This rail closes the bottom of an outward-opening sash, carries the glass and takes the handle.

- Datum: x from mid-length, u up from the window's bottom outline, y outward from the sash's room face.
- Stiles: 45° mitres, 600 over the outline's points, 25 deep; cleats 4.6 × 21.5 with 36 mm legs, notched on the lower side for the crimp, 18 to 24 from the hollow's corner.
- Glass: 4 mm, y = 12.5 to 16.5, lower edge at u = 46.5 on blocks 6.5 high at x = ±150. Sight line at u = 62. Tape behind the glass needs a 2 mm gap.
- Wedge gasket: fills y = 10 to 12.5; its barb hooks in 6 below the sight line.
- Handle: two M4 screws at x = ±19, u = 54; it pulls with 120 N, which acts at the lever's locking stud, u = 20.
- Sill: top at u = 17, outer face at y = 17.5. Its air seal presses on y = 0 at u = 36 to 41.
- Rain gets past the gasket and must drain down.
- White, coated before assembly.
- Yearly need: 30,000.

The handle needs thread where a snap-in bead would be thin, so the room side of the glass rebate is a fixed leg, extruded with the rail in 6063-T6. Its front wall is 2.5 mm, thickened to 4.5 mm behind the screws: six threads of M4. The pull tips the handle on the leg's top edge, u = 62, so the screws hold 120 × 42 / 8 = 630 N, or 315 N each. Each thread has some 40 mm² in shear, which at 100 MPa bears 4 kN.

The leg is hollow, to keep the walls even. A 1 mm step in its back catches the gasket's barb. Behind the glass stands a 2 mm ledge for the tape.

Water can collect both in the rebate and in the leg. Two 10 mm holes at x = ±210, clear of the blocks, are drilled from below, centred under the leg's back wall, so each drains both spaces.

The box below has a 5 × 22 mm hollow for the cleats. A flange at the outside reaches down to u = 9 and covers the sill's edge. The bar is mitred, drilled, coated, tapped and then crimped.

CAD program (FreeCAD, mm):

```python
"""Bottom rail. The sash's room face, the brief's y = 0, lies at y = 26 here; z is the brief's u."""

import FreeCAD as App
import Part
from FreeCAD import Vector

WIDTH = 600
SIDES = -1, 1
WALL, THICK_WALL, CORNER_R = 1.5, 2, 0.4
LAND_T, LAND_W = 4.5, 10  # the rib that takes a screw's thread
FACE_Y = 18
REBATE_U = 16
GROOVE_H = 3
SEAL_GAP = 3
SASH_Y, SASH_DEPTH = FACE_Y + THICK_WALL + GROOVE_H + SEAL_GAP, 25
STACK = 13  # height of the hinge gear between the frame and the stiles
SASH_U, FLOOR_U, FLANGE_U = REBATE_U + STACK, 40, 9
SIGHT_U = 62
BEAD_DEPTH = 10
BEAD_LIP = 6
LEG_WALL, LEG_STEP = 2.5, 1  # the gasket's barb hooks under the step
WEEP_D, WEEPS_X = 10, (-210, 210)  # they drain the glass rebate and the leg's hollow downward, onto the sill
GLASS_T = 4
GASKET_GAP = 2.5
TAPE_GAP = 2
GLASS_Y = SASH_Y + BEAD_DEPTH + GASKET_GAP
LEDGE_Y = GLASS_Y + GLASS_T + TAPE_GAP
HOLLOW_W = FLOOR_U - WALL - SASH_U - LAND_T
CRIMP_AT, CRIMP_L, CRIMP_W, CRIMP_DEPTH, SASH_CRIMP_Y = 24, 6, 6, 1, 46
BASE_W = 16
BASE_U = SIGHT_U - BASE_W / 2
BASE_SCREW_PITCH = 38
BASE_SCREW_D = 4
BASE_SCREWS_X = -BASE_SCREW_PITCH / 2, BASE_SCREW_PITCH / 2

out, back, box = SASH_Y + SASH_DEPTH, SASH_Y + BEAD_DEPTH, SASH_U + LAND_T - THICK_WALL
leg_back = back - LEG_STEP

outline = [
    (SASH_Y, box),
    (out - WALL, box),
    (out - WALL, FLANGE_U),  # sealing flange
    (out, FLANGE_U),
    (out, FLOOR_U),
    (LEDGE_Y + THICK_WALL, FLOOR_U),  # glass ledge
    (LEDGE_Y + THICK_WALL, SIGHT_U),
    (LEDGE_Y, SIGHT_U),
    (LEDGE_Y, FLOOR_U),
    (leg_back, FLOOR_U),  # carries the handle
    (leg_back, SIGHT_U - BEAD_LIP),
    (back, SIGHT_U - BEAD_LIP),
    (back, SIGHT_U),
    (SASH_Y, SIGHT_U),
]
sash_hollow = [
    (SASH_Y + WALL, box + THICK_WALL),
    (out - WALL, box + THICK_WALL),
    (out - WALL, FLOOR_U - WALL),
    (SASH_Y + WALL, FLOOR_U - WALL),
]
leg_hollow = [
    (SASH_Y + LEG_WALL, FLOOR_U),
    (leg_back - WALL, FLOOR_U),
    (leg_back - WALL, SIGHT_U - WALL),
    (SASH_Y + LAND_T, SIGHT_U - WALL),
    (SASH_Y + LAND_T, BASE_U - LAND_W / 2),
    (SASH_Y + LEG_WALL, BASE_U - LAND_W / 2),
]


def prism(points, direction):
    return Part.Face(Part.makePolygon(points + points[:1])).extrude(direction)


def bar(profile):
    return prism([Vector(-WIDTH / 2, y, z) for y, z in profile], Vector(WIDTH, 0, 0))


rail = bar(outline).cut(bar(sash_hollow)).cut(bar(leg_hollow))
long_edges = [edge for edge in rail.Edges if abs(edge.Length - WIDTH) < 1e-4]
rail = rail.makeFillet(CORNER_R, long_edges)

# The 45 degree cuts through the corners of the window's outline
mitres = prism(
    [Vector(-WIDTH / 2, -2 * out, 0), Vector(WIDTH / 2, -2 * out, 0), Vector(0, -2 * out, WIDTH / 2)],
    Vector(0, 4 * out, 0),
)
rail = rail.common(mitres)

# M4
for x in BASE_SCREWS_X:
    rail = rail.cut(Part.makeCylinder(BASE_SCREW_D / 2, LAND_T, Vector(x, SASH_Y, BASE_U), Vector(0, 1, 0)))


def crimp_lug(end, level):
    tip = end * (WIDTH / 2 - SASH_U - LAND_T - CRIMP_AT)
    y = SASH_CRIMP_Y - CRIMP_W / 2
    return prism(
        [Vector(tip + end * CRIMP_L, y, level), Vector(tip, y, level), Vector(tip, y, level + CRIMP_DEPTH)],
        Vector(0, CRIMP_W, 0),
    )


# Drives a lug of the hollow's lower wall into the cleat's notch at each end
for end in SIDES:
    rail = rail.fuse(crimp_lug(end, box + THICK_WALL)).cut(crimp_lug(end, box))

WEEP_Y = leg_back - WALL / 2  # under the leg's back wall: open to both its sides
weep_depth = THICK_WALL + HOLLOW_W + 2 * WALL
for x in WEEPS_X:
    weep = Part.makeCylinder(WEEP_D / 2, weep_depth, Vector(x, WEEP_Y, box)).fuse(
        Part.makeCone(WEEP_D / 2, 0, 0.3 * WEEP_D, Vector(x, WEEP_Y, box + weep_depth))
    )
    rail = rail.cut(weep)

result = rail.removeSplitter()
Part.show(result)
```
